A star tracker stands close to the rim of a lunar orbiter's deck. This part joins its column to the deck; two are made a year.

Measured in mm from the column's centre on the deck:

- The column is a square aluminium tube, 120 across, that leans 10° toward −x. It is welded on all round.
- Deck inserts for M5 screws are at (72, 45), (72, −45) and (−45, 72).
- The deck's rim is an arc of radius 700 about (550, 283). Up to 5 of overhang is allowed.
- A cable duct, 12 high, stands on the deck beyond the corner toward +x and +y. Its near edge runs from (126, 40) to (−34, 132).
- The tracker weighs about 4 kg. Its centre of mass is 100 toward +x and 130 up.
- Launch brings 6 g toward the deck together with 2 g sideways.

The rim leaves no room for a screw at the corner toward −x and −y, and the three inserts lie along the other two sides, so the plate grows only there. It reaches x = 83 and y = 83 to surround the inserts, and stops at −63 elsewhere. That leaves 2 to 3 mm round the column for the weld. The corner at the rim overhangs by about 1 mm. Opposite it the edge slants from (83, 63) to (−25, 83), which keeps the plate 3 mm clear of the duct.

In launch the tracker tips over the +x edge, and the single screw at (−45, 72) holds it back. The moment is 235 N × 17 mm plus 78 N × 130 mm, about 14.1 N m; over 128 mm that pulls with 110 N, little for an M5.

I cut it by laser from 6 mm aluminium 6061-T6, which welds to the column and is thick enough to stay flat. An 80 mm hole in the middle saves about 80 g. Corners are rounded to 8 mm.

CAD program (CadQuery, mm):

```python
"""Tracker base."""

import cadquery as cq

CLEAR = {2.5: 2.9, 3: 3.4, 4: 4.5, 5: 5.5, 6: 6.6, 8: 9}
FLANGE_T = 6
TRACKER_SIZE = 120
FEET = [(72, 45), (72, -45), (-45, 72)]

h = TRACKER_SIZE / 2 + 3
base = (
    cq.Workplane("XY")
    .polyline([(-h, -h), (h + 20, -h), (h + 20, h), (-25, h + 20), (-h, h + 20)])
    .close()
    .extrude(FLANGE_T)
    .edges("|Z")
    .fillet(8)
    .faces(">Z")
    .workplane(origin=(0, 0, 0))
    .pushPoints(FEET)
    .hole(CLEAR[5])
    .pushPoints([(0, 0)])
    .hole(80)
)

result = base
```
